- Guides the rear end of a stepper motor's shaft and limits how far the shaft can move back.
- Seat: a 5.00 mm hole in a 1.0 mm steel plate. Datum: the plate's face on the motor side.
- Shaft: journal 1.96 mm across, passing right through. A shoulder 2.47 mm across stands 0.7 mm in front of the datum and may move back 0.2 mm before it must be stopped.
- A flat spring lies on the plate's rear face, so nothing may stand out there.
- Around it on the motor side, fixed steel poles leave a 7.4 mm bore.
- Three round bosses stand 0.4 mm out of the plate on that side. Their nearest edges are 3.39 mm from the shaft's axis.
- Speed up to 1,500 rpm in short moves. End load only in an overload, a few newtons.
- The motor is welded shut, so nobody can oil it later. 0 to 55 °C.
- At assembly the bearing is slipped over the shaft's end.
- Quantity: 200,000 a year.

No one can oil this bearing after the motor is closed, so it has to carry its own supply. Sintered bronze holds oil in its pores, and pressing and sizing give the finished shape without machining.

- The bore is 2 mm, leaving 0.04 mm on the journal. That is close enough to guard a small air gap.
- The barrel is 5.035 mm across, 0.035 mm tight in the plate. A 0.1 mm chamfer starts it. The press fit would close the bore by some 0.02 to 0.03 mm, half or more of the play, so the bush is pressed in on a pin that sizes the bore to 2 mm.
- Total length is 1.5 mm: a 0.5 mm flange, then 1 mm of barrel that ends flush under the spring.
- The flange's face stands 0.5 mm in front of the plate, so the shoulder at 0.7 mm stops after exactly the 0.2 mm allowed.
- At 6.5 mm across, the flange stays 0.45 mm clear of the poles all round. The plate's bosses are nearer: they leave it 0.14 mm, so it can't grow much.
- A 0.1 mm chamfer at the bore's mouth leads the shaft in and still leaves the shoulder a ring to land on, from 2.2 to 2.47 mm across.
- There are no undercuts, so the part leaves the die straight.

CAD program (OpenSCAD, mm):

```openscad
// Rear bearing. z runs rearward from the flange's front face; the plate's datum face is at z = 0.5.

$fn = 96;

BORE_D = 2;
BUSH_PRESS = 0.035;
BUSH_D = 5;
BUSH_L = 1.5;
BUSH_FLANGE_D = 6.5;
BUSH_FLANGE_T = 0.5;
BUSH_CHAMFER = 0.1;

module bush() {  // oil-filled; its flange ends the shaft's float
    bore_r = BORE_D / 2;
    bush_r = (BUSH_D + BUSH_PRESS) / 2;
    flange_r = BUSH_FLANGE_D / 2;

    rotate_extrude()
        polygon([
            [bore_r + BUSH_CHAMFER, 0],
            [flange_r, 0],
            [flange_r, BUSH_FLANGE_T],
            [bush_r, BUSH_FLANGE_T],
            [bush_r, BUSH_L - BUSH_CHAMFER],
            [bush_r - BUSH_CHAMFER, BUSH_L],
            [bore_r, BUSH_L],
            [bore_r, BUSH_CHAMFER]
        ]);
}

bush();
```
